- Gathers the torque of three planet gears and hands it to a toothed shaft in its middle. At worst 54 N m, either way.
- Datum: the face towards the next gear stage, z = 0. That stage's pins end 0.9 mm before it.
- Shaft: 20 teeth of module 1.25, turned down to 26 mm from z = 0 to 12, with a 27.5 mm shoulder at z = 0. A circlip follows, whose lugs reach 28.2 mm across, and the shaft ends at 15.5.
- Three planet pins, 8.03 mm with 15 mm shanks, on a 57 mm circle, 120° apart, pressed in from the far side.
- The planets' thrust washers, 24 mm across, bear on the face at z = 16.
- It turns in a 110 mm housing bore, in gear oil, at up to 450 rpm.
- 400 a year.

The shaft's own tooth form serves as a spline, so the carrier gets matching teeth, broached right through. They are 12 mm long and bear on about 1.25 mm of height. 54 N m at 12.5 mm radius is 4.3 kN, or 14 MPa if all 20 share it. That is mild for 42CrMo4, and nothing rolls on the carrier.

It is a turned disc of 78 mm, which leaves 6.5 mm of metal outside the pin holes. These are reamed on the mill right through the 16 mm thickness, so the pins' shanks are held over their full length.

A well 32 mm across and 4 mm deep takes the circlip and the shaft's end below the face, clear of the planets. With its chamfer it just reaches the thrust washers' rims, so none of them hangs over it.

The model, in build123d:

```python
"""First carrier."""

import math
from collections import namedtuple
from build123d import *

PITCH = {3: 0.5, 4: 0.7, 5: 0.8, 6: 1, 8: 1.25, 10: 1.5}  # ISO 261 coarse threads
EDGE = 0.5
MOUTH = 0.3
SPLINE_PLAY = 0.25
UNDERCUT, UNDERCUT_R, UNDERCUT_DEEP = None, 0.5, 0.2  # marks the foot of a ground shoulder, where the wheel runs out
REAM_STOCK, DRILL_POINT = 0.2, 140
PRESSURE_ANGLE = 20
DOWN = (0, 0, -1)
Holes = namedtuple("Holes", "kind d depth at along through pitch", defaults=(False, None))
Gear = namedtuple("Gear", "module teeth backlash")


def polar(radius, angle, *z):
    return (radius * math.cos(math.radians(angle)), radius * math.sin(math.radians(angle)), *z)


def circle_of(diameter, count, first, z):
    return [polar(diameter / 2, first + k * 360 / count, z) for k in range(count)]


def tip_of(gear):
    return gear.module * (gear.teeth + 2)


def pitch_of(holes):
    return holes.pitch or PITCH[holes.d]


def first_drill(holes):
    """Diameter and full depth of the drill that opens a hole."""
    if holes.kind == "tap":
        return round(holes.d - pitch_of(holes) + 0.001, 1), holes.depth + 2 * pitch_of(holes)
    if holes.kind == "ream":
        return round(holes.d - REAM_STOCK, 1), holes.depth + 1
    return holes.d, holes.depth


def bores(*patterns):
    """What the drills, taps, reamers and counterbores of these patterns take away."""
    solids = []
    for h in patterns:
        r, (drill, deep) = h.d / 2, first_drill(h)
        mouth = [(r + MOUTH, 0), (r, -MOUTH)] if h.kind in ("tap", "ream") and h.d <= 12 else [(r, 0)]
        if h.kind == "sink":
            wall = [(r, 0), (0, -r)]
        elif h.through or h.kind == "flat":
            wall = [*mouth, (r, -h.depth), (0, -h.depth)]
        else:
            step = [(r, -h.depth)] if drill != h.d else []
            wall = [*mouth, *step, (drill / 2, -h.depth), (drill / 2, -deep), (0, -deep - drill / 2 / math.tan(math.radians(DRILL_POINT / 2)))]
        with BuildPart() as one:
            with BuildSketch(Plane.XZ):
                Polygon((0, 0), *dict.fromkeys(wall), align=None)
            revolve(axis=Axis.Z)
        solids += [one.part.solid().moved(Plane(origin=p, z_dir=-Vector(h.along)).location) for p in h.at]
    return solids


def corners(profile):
    """The (radius, z) points of a turned profile whose corners are (diameter, z), (diameter, z, chamfer) or (diameter, z, UNDERCUT)."""
    points, out = [Vector(p[0] / 2, p[1]) for p in profile], []
    for k, (p, given) in enumerate(zip(points, profile)):
        near = (points[k - 1], points[(k + 1) % len(points)])
        out += [p + (q - p).normalized() * given[2] for q in near] if any(given[2:]) else [p]
    return [(round(p.X, 4), round(p.Y, 4)) for p in out]


def undercuts(profile):
    """(diameter, z, way) of each undercut shoulder; way leads from the shoulder along its seat."""
    return [(p[0], p[1], math.copysign(1, before[1] + after[1] - 2 * p[1])) for before, p, after in zip(profile, profile[1:], profile[2:]) if p[2:] == (UNDERCUT,)]


def section(profile):
    with BuildSketch(Plane.XZ) as half:
        Polygon(*corners(profile), align=None)
        for d, z, way in undercuts(profile):
            with Locations((d / 2 - UNDERCUT_DEEP, z + way * UNDERCUT_R)):
                SlotOverall(4 * UNDERCUT_R, 2 * UNDERCUT_R, align=(Align.MIN, Align.CENTER), mode=Mode.SUBTRACT)
    return half.sketch


def flank(gear, inner, outer, steps=6):
    """(radius, angle from the tooth's middle) along an involute flank."""
    pitch, angle = gear.module * gear.teeth / 2, math.radians(PRESSURE_ANGLE)
    base = pitch * math.cos(angle)
    half = (math.pi * gear.module / 2 - gear.backlash) / (2 * pitch) + math.tan(angle) - angle
    low, high = (math.sqrt(max((r / base) ** 2 - 1, 0)) for r in (inner, outer))
    rolls = [low + (high - low) * k / steps for k in range(steps + 1)]
    points = [(base * math.hypot(1, t), math.degrees(half - t + math.atan(t))) for t in rolls]
    return [(inner, points[0][1])] * (inner < base) + points


def toothed(gear, inner=None, outer=None):
    """The outline of a spur gear with a tooth on +x, or of the room inside an internal gear."""
    inner, outer = inner or gear.module * (gear.teeth - 2.5) / 2, outer or tip_of(gear) / 2
    side, step, edges = flank(gear, inner, outer), 360 / gear.teeth, []
    for k in range(gear.teeth):
        rise, fall = ([polar(r, k * step + way * a) for r, a in side] for way in (-1, 1))
        for run in (rise, fall):
            edges += [Edge.make_line(*run[:2])] * (len(run) > 7) + [Edge.make_spline([Vector(p) for p in run[-7:]])]
        edges.append(Edge.make_three_point_arc(rise[-1], polar(outer, k * step), fall[-1]))
        edges.append(Edge.make_three_point_arc(fall[0], polar(inner, (k + 0.5) * step), polar(inner, (k + 1) * step - side[0][1])))
    return Face(Wire(edges))


SUN_1 = Gear(1, 17, 0.05)
PLANET_1 = Gear(1, 40, 0.05)
SUN_2 = Gear(1.25, 20, 0.06)
ORBIT_1 = SUN_1.module * (SUN_1.teeth + PLANET_1.teeth)
PIN_1_SHANK = 8
SPLINE_L = 12
SPLINE_D = 26
SPLINE_MINOR = 23.5
SPLINE = Gear(SUN_2.module, SUN_2.teeth, -0.02)
CARRIER_D, CARRIER_T, CARRIER_WELL = 78, 16, 32
FIRST_CARRIER = [(SPLINE_MINOR, 0), (CARRIER_D, 0, EDGE), (CARRIER_D, CARRIER_T, EDGE), (CARRIER_WELL, CARRIER_T, EDGE), (CARRIER_WELL, SPLINE_L), (SPLINE_MINOR, SPLINE_L)]
CARRIER_PIN_HOLES = Holes("ream", PIN_1_SHANK, CARRIER_T, circle_of(ORBIT_1, 3, 0, CARRIER_T), DOWN, True)

with BuildPart() as carrier:
    revolve(section(FIRST_CARRIER), axis=Axis.Z)
    add(bores(CARRIER_PIN_HOLES), mode=Mode.SUBTRACT)
    with BuildSketch():  # splines of the second sun's tooth form
        add(toothed(SPLINE, SPLINE_MINOR / 2 - 0.1, SPLINE_D / 2 + SPLINE_PLAY), rotation=180 / SPLINE.teeth)
    extrude(amount=SPLINE_L, mode=Mode.SUBTRACT)

result = carrier.part
```
